This piece carries a six-axis robot arm on a machine bed and lets in its 8.5 mm supply cable, indoors with splashing water; 3,000 are needed a year. Heights count from the centre of the mounting face: the bed is a pad 149 mm across with four M8 threads on a 132 mm circle and two 8 mm pins, 6 mm proud, on a 120 mm circle midway between bolts, while the first joint's 103.9 mm spigot stands between 90.6 and 101.6 mm with twelve radial M4 threads at 96.1 mm, their heads hidden by a ring of 113.6 mm bore. The cable enters level through an M16 gland at 22 mm, midway between two bolts and square to the pins, its earth wire needs an M4 screw inside, an accessory's earthing tag needs an M3 screw outside, 50 mm up and over one pin, and a sudden stop tilts the foot with 250 N m.

The foot must widen from the joint to the bolts and leave room for wires. The room is 138 mm wide just above a 104 mm opening, so I cast it in A356 on a sand core.

The wall is about 4.5 mm. At the neck, 250,000 / 42,800 gives about 6 MPa before the screw holes, so filling the mould decides the wall, not stress. The flange is 12 mm thick. Tilting about the foot's edge, the worst bolt carries about 1.1 kN.

Four 18 mm pockets run straight down to the flange, so a washer and a key reach each bolt from above. They break out through the cone's side, and the core leaves 4 mm of metal behind them. The neck, mounting face, pin holes and gland seat are machined. A lug inside the opening takes the earth screw. The M3 thread outside goes right through the wall, of which its spot face leaves about 3 mm, so its screw is set in medium threadlocker to keep splashes out. It comes out only to take the tag, and goes back at once with fresh threadlocker.

The part in CadQuery (millimetres):

```python
"""Foot."""

import math
import cadquery as cq

SHOULDER_HEIGHT = 162.5  # axis 2 above the foot's mounting face
EDGE = 0.5  # lead-in chamfers, and cut edges that a hand meets
STOCK = 1.5  # on the bores of castings
CLEARANCE = {2: 2.4, 3: 3.4, 4: 4.5, 5: 5.5, 6: 6.6, 8: 9}
SEAM = 0.5  # between two links that turn
NECK_STEP = 1.2  # a neck lies this far under its link's skin
SINK = 0.25  # ring screws lie this far under the neck


class LARGE_NECK:
    d, length, bore = 116, 11, 104
    screw, count = 4, 12


class LARGE:
    port_z = 60.4


EARTH_SEAT_D = 6


class FOOT:
    d, skirt, cone_top, wall = 149, 8, 80, 4.5
    flange, opening = 12, 104
    pcd, hole, pocket = 132, 8.5, 18
    dowel_pcd, dowel, dowel_depth = 120, 8, 7
    gland, gland_z, gland_x, gland_boss = 16, 22, 68.5, 24
    screw_z, screw_r = 50, 63.5


FOOT_HEIGHT = SHOULDER_HEIGHT - LARGE.port_z - SEAM
NECK_Z = FOOT_HEIGHT - LARGE_NECK.length
NECK_R = LARGE_NECK.d / 2 - NECK_STEP


def polar(r, angle):
    return (r * math.cos(math.radians(angle)), r * math.sin(math.radians(angle)))


def bolt_circle(pcd, count):
    """Even places on a circle, half a step off the x axis."""
    return [polar(pcd / 2, (k + 0.5) * 360 / count) for k in range(count)]


def countersink(screw):
    return 2.24 * screw + 2 * SINK


def ring_screw(neck):
    """Countersunk hole for a radial screw in the neck, on the x axis."""
    hole, head = CLEARANCE[neck.screw] / 2, countersink(neck.screw) / 2
    return (
        cq.Workplane("XY", origin=(NECK_R, 0, FOOT_HEIGHT - neck.length / 2))
        .polyline([(1.5, 0), (1.5, head + 1), (1, head + 1), (hole - head, hole),
                   (-neck.length, hole), (-neck.length, 0)])
        .close()
        .revolve(360, (0, 0, 0), (1, 0, 0))
    )


def earth_screw_cuts(seat):
    """Spot face and M3 thread for an earthing screw on a casting's skin."""
    return (
        cq.Workplane(seat).circle(EARTH_SEAT_D / 2).extrude(5)
        .union(cq.Workplane(seat).circle(1.5).extrude(-8))
    )


GLAND_SEAT = cq.Plane(origin=(-FOOT.gland_x, 0, FOOT.gland_z), xDir=(0, 0, 1), normal=(-1, 0, 0))
FOOT_EARTH = (FOOT.opening / 2 - 8, 0)  # earthing screw on a lug inside
FOOT_SCREW_SEAT = cq.Plane(origin=(0, -FOOT.screw_r, FOOT.screw_z), xDir=(0, 0, 1), normal=(0, -1, 0))


def foot_skin():
    return (
        cq.Workplane("XZ")
        .polyline([(0, 0), (FOOT.d / 2, 0), (FOOT.d / 2, FOOT.skirt), (LARGE_NECK.d / 2, FOOT.cone_top),
                   (LARGE_NECK.d / 2, NECK_Z), (NECK_R, NECK_Z), (NECK_R, FOOT_HEIGHT), (0, FOOT_HEIGHT)])
        .close()
        .revolve(360, (0, 0, 0), (0, 1, 0))
        .edges("%CIRCLE").filter(lambda e: abs(e.Center().z - FOOT.skirt) < 0.01).fillet(20)
        .edges("%CIRCLE").filter(lambda e: abs(e.Center().z - FOOT.cone_top) < 0.01).fillet(40)
        .edges("<Z").chamfer(EDGE)
    )


def foot_core():
    """The foot's room, less the walls behind the bolt pockets and the gland."""
    bore = LARGE_NECK.bore / 2
    rough = bore - STOCK
    room = (
        cq.Workplane("XZ")
        .polyline([(0, 0), (FOOT.opening / 2, 0), (FOOT.opening / 2, FOOT.flange),
                   (FOOT.d / 2 - FOOT.wall - 1, FOOT.flange), (LARGE_NECK.d / 2 - FOOT.wall, FOOT.cone_top),
                   (rough, NECK_Z - 4), (rough, NECK_Z), (bore, NECK_Z),
                   (bore, FOOT_HEIGHT - EDGE), (bore + EDGE, FOOT_HEIGHT), (0, FOOT_HEIGHT)])
        .close()
        .revolve(360, (0, 0, 0), (0, 1, 0))
        .edges("%CIRCLE").edges(cq.selectors.RadiusNthSelector(-1)).fillet(3)
    )
    pockets = (
        cq.Workplane("XY").pushPoints(bolt_circle(FOOT.pcd, 4))
        .circle(FOOT.pocket / 2 + 4).extrude(FOOT_HEIGHT)
    )
    gland = cq.Workplane(GLAND_SEAT).circle(FOOT.gland_boss / 2 + 3).extrude(9, both=True)
    lug = (
        cq.Workplane("XY").center(FOOT.opening / 2, 0)
        .slot2D(2 * (FOOT.opening / 2 - FOOT_EARTH[0]) + 12, 12).extrude(FOOT.flange)
    )
    return room.cut(pockets).cut(gland).cut(lug)


part = foot_skin().cut(foot_core())

screw = ring_screw(LARGE_NECK)
for k in range(LARGE_NECK.count):
    part = part.cut(screw.rotate((0, 0, 0), (0, 0, 1), (k + 0.5) * 360 / LARGE_NECK.count))

bolts = bolt_circle(FOOT.pcd, 4)
part = (
    part
    .cut(cq.Workplane("XY", origin=(0, 0, FOOT.flange)).pushPoints(bolts).circle(FOOT.pocket / 2).extrude(FOOT_HEIGHT))
    .cut(cq.Workplane("XY").pushPoints(bolts).circle(FOOT.hole / 2).extrude(FOOT.flange))
    .cut(cq.Workplane("XY").pushPoints(bolt_circle(FOOT.dowel_pcd, 2)).circle(FOOT.dowel / 2).extrude(FOOT.dowel_depth))
    .cut(cq.Workplane(GLAND_SEAT).circle(FOOT.gland_boss / 2).extrude(6))
    .cut(cq.Workplane(GLAND_SEAT).circle(FOOT.gland / 2).extrude(-10))
    .cut(cq.Workplane("XY").pushPoints([FOOT_EARTH]).circle(2).extrude(FOOT.flange))
    .cut(earth_screw_cuts(FOOT_SCREW_SEAT))
)

result = part
```
